A round opening of 160 mm in the side of a robot's wrist gives access to thirteen screw heads and a shaft bearing, and needs a cover that a fitter can take off; 1,000 a year. In the middle of the opening stands a boss, 70 mm across, with the bearing's 32 mm bore in its centre and three M6 threads on a 60 mm circle; its face lies 4 mm below the wrist's outer face and 12 mm above the screw heads. The cover carries no load, but meets chips and coolant spray.

Nothing loads this cover, so a flat disc of 2 mm DC01 is enough, laser-cut and painted.

At 156 mm it leaves 2 mm all round in the opening. It lies on the boss, and its outer face stays 2 mm below the wrist's surface, so the sheet's edge can't catch. The three 6.6 mm holes end 33.3 mm from the centre, inside the boss's 35 mm radius. The whole joint is therefore metal on metal, and a film of sealant there keeps spray out of the bearing's bore. The rim stands free, 12 mm above the screw heads. Coolant and fine chips still get in to those heads through the 2 mm gap, so the fitter has to clean out their sockets before a key goes in.

The model, in OpenSCAD:

```openscad
// Fork lid.

$fn = 96;

eps = 0.01;

lid_d = 156;
lid_thick = 2;

// M6 screws
screw_clearance = 6.6;
screw_count = 3;
screw_pcd = 60;

// Places on a pitch circle, set evenly to both sides of x.
module ring(pcd, count) {
    for (k = [0 : count - 1])
        rotate([0, 0, (k + 0.5) * 360 / count])
            translate([pcd / 2, 0, 0])
                children();
}

difference() {
    cylinder(d = lid_d, h = lid_thick, $fn = 360);

    ring(screw_pcd, screw_count)
        translate([0, 0, -eps])
            cylinder(d = screw_clearance, h = lid_thick + 2 * eps);
}
```
